- Closes a cast tub in a drone's frame and makes it a stiff box. In hard turns the tub is twisted with about 150 N m.
- Datum: middle of the tub's inner long edge, at its top. x across, y outward, z up; mm.
- Tub's outline: (±96.5, 0), (±96.5, 81), (±49, 147); 73 high.
- M5 threads at (±62, 7), (±88.5, 14.5), (±88.5, 57.5), (±22.5, 140), in posts level with the top.
- A foam seal 3 wide lies on the tub's edge and works at 1 mm thickness.
- A battery socket's neck, 72 × 28, rises through at y 24, to z 2.5; a second seal lies on its flange, 1 mm below the tub's top.
- A battery latch turns on an M4 screw at y 65, on a seat at z 9.2.
- The battery's plug passes at z 2.8, within x ±42 and y below 49.5.
- Rain and chemicals. 16,000 a year.

To close the box, the cover must pass shear to the walls: 150 N m / (2 × 0.148 × 0.073 m²) is about 7 N per millimetre of edge. Soft seals can't carry that. So the plate inside the seal sits directly on the posts, 2.5 mm thick, and eight M5 screws clamp metal to metal. Its underside and the screws' seats stay free of powder coat.

Round the edge the cover steps up by 1 mm, which sets the seal's working height whatever the screws' torque.

That seal runs outside the eight screws, and the latch's thread, 11 mm deep in 9.2 mm of metal, opens into the tub. Left dry, these nine screws would let rain creep past them to the live bus bars below. So the latch's screw is set in anaerobic thread sealant, which also keeps it from turning with the latch. Each cover screw gets a bead of neutral-cure silicone round its head once it is tight, so that none lies between the clamped faces. The bead also covers the bare rim of the screw's seat. Whoever opens the cover cuts the beads away and lays new ones.

Die-cast A380 gives the step, the ribs and the latch's boss in one shot, ready for drilling. The boss rises to 9.2 mm and has two crossed ribs, 2.4 mm thick, to spread the latch's pull. It is tapped M4. The socket's opening is 73.4 × 29.4 mm at the top and narrows downward with its draft, which leaves at least 0.4 mm all round. Near the plug the plate stays flat at 2.5 mm; a hollow crown rises only at the outer end.

The part in CadQuery (millimetres):

```python
"""Beam cover. Its underside, the screws' seats and the posts' tops are masked, so that the screws clamp bare metal.
The latch's screw is set in thread sealant; the cover screws' heads are sealed round once they are tight.
The brief's datum lies at (0, 148, 31) here; the crossbeam is the tub."""

import cadquery as cq

SIDES = (1, -1)
SEAL_GAP = 1
SEAL_WIDE = 3
FRAME_TOP = 31
BEAM_IN, BEAM_OUT = 148, 296  # y of a crossbeam's inner and outer face
BEAM_PLAN = [(96.5, BEAM_IN, 6), (96.5, 229, 6), (49, BEAM_OUT - 1, 6)]
SIDE_BOLTS = [(y, z) for y in (155, 198) for z in (-35.5, 24.5)]
COVER_POSTS = [(-62, 155), (62, 155), (-22.5, 288), (22.5, 288)]
COVER_BOLTS = [*COVER_POSTS, *[(s * 88.5, y + 7.5) for s in SIDES for y, _ in SIDE_BOLTS[::2]]]
COVER_THICK = 2.5
LATCH_Y = 213
LATCH_Z = 40.2
COVER_CROWN = [(76, 239, 5), (46, 279, 8), (-46, 279, 8), (-76, 239, 5)]
PACK_SOCKET_Y = 172
PACK_SOCKET = (78, 34)


def outline(points):
    """A flat face through corners (x, y, radius)."""
    spots = [cq.Vector(x, y) for x, y, _ in points]
    face = cq.Face.makeFromWires(cq.Wire.makePolygon(spots, close=True))
    for spot, (_, _, radius) in zip(spots, points):
        face = face.fillet2D(radius, [v for v in face.Vertices() if (v.Center() - spot).Length < 1e-4])
    return face


def inset(points, by):
    """The corners of an anticlockwise outline, moved inward."""
    spots, out = [cq.Vector(x, y) for x, y, _ in points], []
    for k, (x, y, radius) in enumerate(points):
        a = (spots[k] - spots[k - 1]).normalized()
        b = (spots[(k + 1) % len(spots)] - spots[k]).normalized()
        reach = by / (1 + a.dot(b))
        out.append((x - (a.y + b.y) * reach, y + (a.x + b.x) * reach, radius - by))
    return out


def rect(wide, long, radius, at):
    x, y = wide / 2, long / 2
    return outline([(at[0] + i, at[1] + j, radius) for i, j in [(x, y), (-x, y), (-x, -y), (x, -y)]])


def prism(face, start, end, draft, edge=0):
    """The face extruded from height start to height end; it narrows by draft, and its far edge is rounded."""
    solid = cq.Workplane(obj=cq.Solid.extrudeLinear(face, cq.Vector(0, 0, abs(end - start)), draft))
    if edge:
        solid = solid.faces(">Z").edges().fillet(edge)
    if end < start:
        solid = solid.mirror("XY")
    return solid.translate((0, 0, start))


top = FRAME_TOP + COVER_THICK
plan = BEAM_PLAN + [(-x, y, radius) for x, y, radius in BEAM_PLAN[::-1]]

cover = (
    prism(outline(inset(plan, SEAL_WIDE + 0.7)), FRAME_TOP + SEAL_GAP, FRAME_TOP, 5)
    .union(prism(outline(inset(plan, 0.4)), FRAME_TOP + SEAL_GAP, top, 5, 0.6))
    .union(prism(outline(COVER_CROWN), top - 1, top + 5, 20, 2))
)

# the latch's seat and its ribs
cover = (
    cover.union(cq.Workplane(origin=(0, LATCH_Y, top - 1)).circle(10.4 / 2).extrude(LATCH_Z - top + 1, taper=2))
    .union(prism(rect(2.4, 40, 1, (0, LATCH_Y + 6)), top - 1, LATCH_Z, 2))
    .union(prism(rect(44, 2.4, 1, (0, LATCH_Y)), top - 1, LATCH_Z, 2))
)

for s in SIDES:
    for x in (50, 60, 70, 80):
        cover = cover.union(prism(rect(2, 56, 0.8, (s * x, 196)), top - 0.5, top + 1.5, 5))

# the crown's hollow and the pack socket's neck
neck = rect(*[size + 2 * (0.7 - SEAL_WIDE) for size in PACK_SOCKET], 2, (0, PACK_SOCKET_Y))
cover = (
    cover.cut(prism(outline(inset(COVER_CROWN, 2)), FRAME_TOP, top + 3, 20, 1))
    .cut(prism(neck, top + 0.2, FRAME_TOP - 0.2, 6))
)

# the cover screws' holes and the latch's M4 thread
result = (
    cover.copyWorkplane(cq.Workplane("XY", origin=(0, 0, LATCH_Z + 1)))
    .pushPoints(COVER_BOLTS)
    .hole(5.5)
    .pushPoints([(0, LATCH_Y)])
    .hole(4)
)
```
